Needed: 2,000 a year of a gear wheel for the third reduction in a steering servo. It takes torque from a small pinion and passes it to the shaft on which it sits.

Heights in mm from the shaft's shoulder, where the wheel's lower face rests:

- Shaft: ten teeth, module 0.5, 20°, shift +0.4, turned down to 5.3 across, from 0 to 2.0
- Driving pinion: 13 teeth, module 0.3, 20°, shift +0.4, axis 8.7 away, teeth from −0.3 to 2.0
- Output wheel below: top face at −0.3
- Output shaft: 6.8 across, axis 10.75 away
- Output bearing above: 12 across on that same axis, underside at 2.3
- The wheel can rise 0.15 with its shaft
- Stall torque 0.54 N m; greased; little backlash

The centre distance gives 2 x 8.7 / 0.3 - 13 = 45 teeth, with a shift of -0.4 to match the pinion. The tip circle is then 13.86 mm, which clears the output shaft by about 0.4 mm.

The wheel is 2.0 mm thick. That fills the shaft's seat and leaves 0.15 mm under the output bearing when the wheel rises.

At stall the teeth carry 0.54 N m / 6.75 mm = 80 N. On this face the Hertz pressure is about 1,700 MPa, so the 42CrMo4 is hardened to 50 HRC after hobbing. The teeth are thinned by only 0.01 mm to limit backlash.

The centre is broached to the shaft's ten-tooth form, 0.02 mm tight. The tooth flanks carry the torque at under 30 MPa, and the press fit only has to keep the wheel on its shoulder.

CAD program (build123d, mm):

```python
"""Third wheel."""

import math
from build123d import *

WHEEL_3 = (0.3, 45, -0.4, 0.01)
PINION_3 = (0.5, 10, 0.4, 0.01)
PRESSURE_ANGLE = 20
WHEEL_3_W = 2.0
STUB_PRESS = 0.02  # a pinion's stub teeth are this much larger and thicker than their seat in the wheel


def pitch_d(gear):
    return gear[0] * gear[1]


def tip_d(gear):
    return gear[0] * (gear[1] + 2 + 2 * gear[2])


def root_d(gear):
    return gear[0] * (gear[1] - 2.5 + 2 * gear[2])


def tan(degrees):
    return math.tan(math.radians(degrees))


def polar(radius, degrees):
    return radius * math.cos(math.radians(degrees)), radius * math.sin(math.radians(degrees))


def half_tooth(gear, radius):
    """Half the angle that an involute tooth fills at this radius."""
    module, _, shift, thinning = gear
    involute = lambda a: math.tan(a) - a
    base = pitch_d(gear) / 2 * math.cos(math.radians(PRESSURE_ANGLE))
    thickness = module * (math.pi / 2 + 2 * shift * tan(PRESSURE_ANGLE)) - thinning
    return math.degrees(thickness / pitch_d(gear) + involute(math.radians(PRESSURE_ANGLE)) - involute(math.acos(min(1, base / radius))))


def gear_outline(gear, outside=None, inside=None, thinner=0.0):
    """Involute teeth with rounded roots, the first one on +x; outside and inside cut them short."""
    tip, root, step = (outside or tip_d(gear)) / 2, (inside or root_d(gear)) / 2, 360 / gear[1]
    foot = root if inside else root + 0.36 * gear[0]
    flank = [(r, half_tooth(gear, r) - math.degrees(thinner / 2 / r)) for r in (foot, 0.55 * foot + 0.45 * tip, tip)]
    foot_angle, tip_angle = flank[0][1], flank[-1][1]
    arcs = [[(r, side * a) for r, a in flank] for side in (-1, 1)]
    arcs += [[(tip, -tip_angle), (tip, 0), (tip, tip_angle)], [(foot, foot_angle), (root, step / 2), (foot, step - foot_angle)]]
    face = Face(Wire([Edge.make_three_point_arc(*[polar(r, k * step + a) for r, a in arc]) for k in range(gear[1]) for arc in arcs]))
    return face if face.normal_at().Z > 0 else -face


def stub_d(pinion):
    """A pinion's teeth are turned down to this where they sit in its wheel."""
    return round(pitch_d(pinion) + 0.7 * pinion[0], 1)


def stub_pilot_d(pinion):
    """The drilled hole that the wheel's seat is broached from."""
    return round(root_d(pinion) + 0.7 * pinion[0], 1)


def stub_seat_outline(pinion):
    return gear_outline(pinion, stub_d(pinion) - STUB_PRESS, stub_pilot_d(pinion), STUB_PRESS)


gear = WHEEL_3
width = WHEEL_3_W
on_pinion = PINION_3

with BuildPart() as part:
    extrude(gear_outline(gear), width)
    extrude(stub_seat_outline(on_pinion), width, mode=Mode.SUBTRACT)

result = part.part
```
